Four of these carry the lift of a mobile robot. In each, a screw that doesn't turn rises and sinks. Heights are from the base plate's top, radii from the screw's axis.

- Base plate: 10 mm thick, Ø18 hole on the axis, four countersunk M6 holes from below on Ø36, at 45° to the outward direction.
- Bearing head: rests at 164 mm, with a Ø48 socket 4 mm deep and four M5 screws on Ø36, at the same angles, that reach 11.5 mm down.
- The screw's guide, Ø25.9 × 12 mm, needs a running bore. Its lower face must be stopped at 82 mm.
- Outward, a caster plate's edge stands at radius 29 mm, 70 mm up; brace against it, adjustably.
- Inward, 132 mm up, a Ø16 strut arrives with a Ø8 pin 6 mm long. At two of the four it is the strut's other end: an M8 stud that enters 6 mm too, with a nut, 13 mm across flats, that is jacked against this part.
- Load: 3.7 kN down. If one guide meets its stop first, the motor pulls 19 kN.

One turned bar can be post, guide and hard stop together. It is Ø48 in 6061-T6, which fits the head's socket, with a 5 mm long pilot for the base plate's hole.

The Ø26 bore runs down from the top and ends at 82 mm; its floor is the lower stop. A Ø12 hole goes on through the pilot, so that air and dirt get out. With 19 kN on the stop, the weakest section has about 1,190 mm² left: 16 MPa.

M6 threads 17 mm deep at the foot and M5 threads 14 mm deep at the top take the neighbours' screws. An M10 thread at 70 mm holds a set screw that is turned out against the caster plate. It lies below the bore's floor, clear of the guide. The strut gets a flat Ø17 seat and a blind Ø8.2 socket that stops 2 mm short of the bore.

CAD program (FreeCAD, mm):

```python
"""Column. Its set screw points to the caster, along +X."""

import FreeCAD as App
import Part
from FreeCAD import Vector
from math import cos, radians, sin

PITCH = {2.5: 0.45, 3: 0.5, 4: 0.7, 5: 0.8, 6: 1.0, 8: 1.25, 10: 1.5}  # ISO metric coarse
TAP_DRILL = {2.5: 2.05, 3: 2.5, 4: 3.3, 5: 4.2, 6: 5.0, 8: 6.8, 10: 8.5}
LEAD_IN = 0.5
SLIP = 0.04
GROUND_GAP, BASE_T = 30, 10
FLOOR = GROUND_GAP + BASE_T
BRIDGE_T = 10
BRIDGE_Z = 105
COLUMN_D = 48
COLUMN_TOP = 204
COLUMN_BORE, COLUMN_PILOT, COLUMN_PCD, DRAIN = 26, 18, 36, 12
BUTT_Z, BUTT_SCREW = BRIDGE_Z + BRIDGE_T / 2, (10, 25)
STRUT_Z = 172
STRUT_SPOT = (17, 2)
STRUT_SOCKET = (8.2, 9)
DOWN, UP = 40, 30
HEAD_Z = 200
GUIDE_H = 12
GUIDE_Z = HEAD_Z + 4 - UP - GUIDE_H


def ring_of(pcd, count, start=0):
    return [(pcd / 2 * cos(radians(start + k * 360 / count)), pcd / 2 * sin(radians(start + k * 360 / count))) for k in range(count)]


def half_section(*corners):
    """The half section of a turned piece, from its corners: (diameter, z) or (diameter, z, chamfer)."""
    spots, points = [Vector(c[0] / 2, 0, c[1]) for c in corners], []
    for k, corner in enumerate(corners):
        ways = [(spots[j % len(spots)] - spots[k]).normalize() for j in (k - 1, k + 1)]
        points += [spots[k] + way * corner[2] for way in ways] if len(corner) > 2 else [spots[k]]
    return Part.Face(Part.makePolygon(points + points[:1]))


def tapped(size, depth, spot, way):
    """A blind thread, drilled two pitches deeper."""
    return [
        Part.makeCylinder(size / 2, depth, spot, way),
        Part.makeCylinder(TAP_DRILL[size] / 2, depth + 2 * PITCH[size], spot, way),
    ]


COLUMN_SCREWS = ring_of(COLUMN_PCD, 4, 45)

top, floor, pilot, d = COLUMN_TOP - FLOOR, GUIDE_Z - DOWN - FLOOR, COLUMN_PILOT - SLIP, COLUMN_D - SLIP
section = half_section((DRAIN, -5), (pilot, -5, LEAD_IN), (pilot, 0), (d, 0, LEAD_IN), (d, top, LEAD_IN), (COLUMN_BORE, top, LEAD_IN), (COLUMN_BORE, floor), (DRAIN, floor))
column = section.revolve(Vector(0, 0, 0), Vector(0, 0, 1), 360)

holes = []
for x, y in COLUMN_SCREWS:
    holes += tapped(6, 17, Vector(x, y, 0), Vector(0, 0, 1))
    holes += tapped(5, 14, Vector(x, y, top), Vector(0, 0, -1))

butt = Vector(COLUMN_D / 2, 0, BUTT_Z - FLOOR)
holes.append(Part.makeCylinder(BUTT_SCREW[0] / 2, COLUMN_D / 2, butt, Vector(-1, 0, 0)))
holes.append(Part.makeCylinder(TAP_DRILL[BUTT_SCREW[0]] / 2, COLUMN_D, butt, Vector(-1, 0, 0)))

strut = Vector(-COLUMN_D / 2, 0, STRUT_Z - FLOOR)
for d, depth in (STRUT_SPOT, STRUT_SOCKET):
    holes.append(Part.makeCylinder(d / 2, depth, strut, Vector(1, 0, 0)))

result = column.cut(holes)
Part.show(result)
```
